- Lower half of a swivelling drive turret under a floor robot. It keeps hair off the gears and holds the axle from below.
- Datum: the swivel's axis at floor level. The turret turns endlessly in a round well of 52 mm and moves 1.5 mm up and down.
- Axle: 3 mm steel along x, at z = 12.5.
- Wheels: 25 mm across, 6.5 wide, centred at x = ±17.5.
- Gears: two mitre gears of 6.9 mm tip radius, about the axle and about the swivel's axis.
- Cap: meets the cup at z = 12.5 in a frame of 27.2 x 17.2 mm outside and 23.8 x 14.6 inside. It has four notches 3.2 mm wide and 1.4 high, at (7, -7.95) and (-7, 7.95) in the long sides and (12.75, 4) and (-12.75, -4) in the short ones.
- Two 2.6 mm screws come down from the cap at (9, 11.8) and (-9, -11.8), 6 mm deep.
- To clean it, the user pulls the turret out by the wheels, with about 20 N.
- 100,000 a year.

The axle lies in the joint with the cap, so each piece has half of each bearing and the mould needs no slide. ABS is enough: the pull presses the two half bearings with 20 / (2 x 1.7 x 3) = 2 MPa.

The cup is a dish 49.6 mm across, which leaves 1.2 mm all round in the well. Its middle steps down to a disc of 44 mm, 2.5 mm above the floor, with eased edges so that it rides over tile joints. The skirt ends at 7 mm, low enough that a tilting turret doesn't rub.

On the dish stands a box round the gears, with walls of 1.7 and 1.3 mm that continue the cap's frame. Its floor is 1.5 mm below the lower gear.

Windows of 7.5 x 23 mm let the wheels through with about 0.5 mm beside each face, to leave little room for hair there.

Four keys, 3 mm wide, fit the cap's notches and line up the bearing halves. Two bosses take the screws.

CAD program (CadQuery, mm):

```python
"""Turret cup."""

import math
import cadquery as cq

THIN = 1.6
RIB = 1.2
DRAFT = 1
PILOT = 2.1
BOSS = 5.6
RUN = 0.2
TURRET_D = 49.6
DISC_D = 44
TURRET_Z = 2.5
SKIRT_TOP = 7
WHEEL_D = 25
WHEEL_W = 6.5
TRACK = 35
AXLE_Z = WHEEL_D / 2
AXLE_D = 3
HOUSING = (27.2, 17.2)
HOUSING_ROOM = (23.8, 14.6)
EARS, KEY_AT, KEY_L = [(-9, -11.8), (9, 11.8)], (7, 4), 3


def lean(height, draft=DRAFT):
    return abs(height) * math.tan(math.radians(draft))


def turned(profile):
    """A profile of (radius, z) revolved about the z axis."""
    return cq.Workplane("XZ").polyline(profile).close().revolve(360, (0, 0, 0), (0, 1, 0))


def post(d, z0, z1):
    """A round boss, d across at z0 and narrowing to z1."""
    return turned([(0, z0), (d / 2, z0), (d / 2 - lean(z1 - z0), z1), (0, z1)])


def block(size, z0, z1, r=0.0, draft=DRAFT):
    """A rib, pad or pocket, of that size at z0 and narrowing to z1."""
    ends = []
    for inset in (0, lean(z1 - z0, draft)):
        end = cq.Sketch().rect(size[0] - 2 * inset, size[1] - 2 * inset)
        ends.append(end.vertices().fillet(r - inset).reset() if r else end)
    start, finish = ends
    return (
        cq.Workplane("XY", origin=(0, 0, z0))
        .placeSketch(start, finish.moved(cq.Location(cq.Vector(0, 0, z1 - z0))))
        .loft(ruled=True)
    )


def pilot(z0, z1):
    """The hole for a thread-forming screw, with its lead-in at z0."""
    step = math.copysign(0.3, z1 - z0)
    return turned([
        (0, z0),
        (PILOT / 2 + 0.3, z0),
        (PILOT / 2 + 0.03, z0 + step),
        (PILOT / 2 + 0.03 - lean(z1 - z0, 0.5), z1),
        (0, z1),
    ])


rim, disc, step, floor = TURRET_D / 2, DISC_D / 2, TURRET_Z + 2, TURRET_Z + THIN

cup = turned([
    (0, TURRET_Z),
    (disc - 2.6, TURRET_Z),
    (disc - 1, TURRET_Z + 0.6),
    (disc, step),
    (rim - 0.8, step),
    (rim - 0.1, step + 0.7),
    (rim, SKIRT_TOP),
    (rim - RIB, SKIRT_TOP),
    (rim - RIB - 0.05, step + THIN),
    (disc - 1, step + THIN),
    (disc - 3, floor),
    (0, floor),
])

# The block round the bevel gears, from the axle's plane to the floor
cup = cup.union(block(HOUSING, AXLE_Z, floor, 2.5, -DRAFT))

for x, y in EARS:
    rib_y = y - math.copysign(BOSS / 2, y)
    cup = (
        cup.union(post(BOSS, floor, AXLE_Z).translate((x, y, 0)))
        .union(block((BOSS - 2, 2), floor, AXLE_Z - 1, draft=0.5).translate((x, rib_y, 0)))
        .cut(pilot(AXLE_Z, floor + 0.6).translate((x, y, 0)))
    )

cup = cup.cut(block(HOUSING_ROOM, AXLE_Z, floor, 1))

wheel_slot = block((WHEEL_W + 1, WHEEL_D - 2), step + THIN, TURRET_Z, 1.5)
for way in (-1, 1):
    cup = cup.cut(wheel_slot.translate((way * (TRACK + 0.2) / 2, 0, 0)))

axle_bearings = (
    cq.Workplane("YZ", origin=(0, 0, AXLE_Z))
    .circle((AXLE_D + RUN) / 2)
    .extrude((HOUSING[0] + 1) / 2, both=True)
)
cup = cup.cut(axle_bearings)

# Four keys on the cup's walls locate the cap, whose notches have 0.1 of play a side.
key_x, key_y = KEY_AT
(end, end_t), (side, side_t) = (
    ((outer + inner) / 4, (outer - inner) / 2 - 0.1) for outer, inner in zip(HOUSING, HOUSING_ROOM)
)
side_key = block((KEY_L, side_t), AXLE_Z, AXLE_Z + 1.2, draft=5)
end_key = block((end_t, KEY_L), AXLE_Z, AXLE_Z + 1.2, draft=5)
for way in (-1, 1):
    cup = cup.union(side_key.translate((way * key_x, -way * side, 0)))
    cup = cup.union(end_key.translate((way * end, way * key_y, 0)))

result = cup
```
